At the rear end of a 300-cell fuel cell stack, 380 A has to pass from the last cell's flat steel sheet into a flexible busbar, in a dry space at about 80 °C. Seen on the contact face and measured from the cell's centre, the active area is 266 x 127.5 mm, centred 4 mm up and pressed at 1 MPa against an insulating plate behind; the busbar, 50 mm wide, lies level over the cells with its underside 82.28 mm up, on two M6 screws put in from above, 26 mm apart across, 95 mm to the left and 19 mm in front of the face. The film on top of the cells is 75.5 mm up, the case's mouth, through which the part enters lengthwise, ends at 84 mm, and 1,000 are needed a year.

One piece of sheet copper can be both contact plate and terminal, and at 1,000 a year it is laser cut and bent. The plate is 270 x 138 mm, so it covers the active area with at least 1.25 mm to spare along each straight edge. Only the tips of the area's two upper corners stand out, by 0.2 mm, past the plate's 6 mm corner radii, and there the steel sheet carries the current across. It is gilded, because oxide on a pressed copper face would add resistance.

The tab is 70 mm wide and 2.28 thick, which gives 380 / (70 x 2.28) = 2.4 A/mm². It rises past the cells' top edge and folds forward over them, where the busbar lies. Its upper face is then at 82.28 mm and passes the case's mouth with 1.7 mm to spare.

No spanner reaches under the fold, so its two holes are 8.7 mm, for press-in M6 nuts. The fold's underside is at 80 mm, which leaves 4.5 mm above the film for nuts 4 mm high.

The model, in FreeCAD:

```python
"""Rear collector."""

import math

import FreeCAD as App
import Part
from FreeCAD import Vector

PACK_Z = 99
COLLECTOR_W = 270
COLLECTOR_H = 138
COLLECTOR_T = 2.28
COLLECTOR_R = 6
BUS_Y = 95
TAB_W, TAB_L, TAB_Z, TAB_R = 70, 32, 179, 2.5
LAP, LAP_PITCH, CLINCH_HOLE = 26, 26, 8.7


def bent_strip(first, second, thickness, radius):
    """The side view of a square bend: its inside corner is the origin, and its legs run along +x and -y."""
    outer = radius + thickness
    inner_mid = Vector(radius - radius * math.sqrt(0.5), -radius + radius * math.sqrt(0.5), 0)
    outer_mid = Vector(radius - outer * math.sqrt(0.5), -radius + outer * math.sqrt(0.5), 0)
    inner_bend = Part.Arc(Vector(0, -radius, 0), inner_mid, Vector(radius, 0, 0)).toShape()
    outer_bend = Part.Arc(Vector(radius, thickness, 0), outer_mid, Vector(-thickness, -radius, 0)).toShape()
    first_leg = Part.makePolygon([
        Vector(radius, 0, 0),
        Vector(first, 0, 0),
        Vector(first, thickness, 0),
        Vector(radius, thickness, 0),
    ])
    second_leg = Part.makePolygon([
        Vector(-thickness, -radius, 0),
        Vector(-thickness, -second, 0),
        Vector(0, -second, 0),
        Vector(0, -radius, 0),
    ])
    return Part.Face(Part.Wire([inner_bend] + first_leg.Edges + [outer_bend] + second_leg.Edges))


hand = -1

rise = TAB_Z - PACK_Z
plate = Part.makeBox(COLLECTOR_W, COLLECTOR_H, COLLECTOR_T, Vector(-COLLECTOR_W / 2, -COLLECTOR_H / 2, -COLLECTOR_T))
plate = plate.makeFillet(COLLECTOR_R, [e for e in plate.Edges if e.BoundBox.ZLength > COLLECTOR_T / 2])

side = bent_strip(TAB_L, rise, COLLECTOR_T, TAB_R)
side.Placement = App.Placement(Vector(hand * BUS_Y + TAB_W / 2, rise, 0), App.Rotation(Vector(0, 1, 0), -90))
plate = plate.fuse(side.extrude(Vector(-TAB_W, 0, 0))).removeSplitter()

for offset in (-LAP_PITCH / 2, LAP_PITCH / 2):
    center = Vector(hand * BUS_Y + offset, rise, TAB_L - LAP / 2)
    plate = plate.cut(Part.makeCylinder(CLINCH_HOLE / 2, COLLECTOR_T, center, Vector(0, 1, 0)))

result = plate
Part.show(result)
```
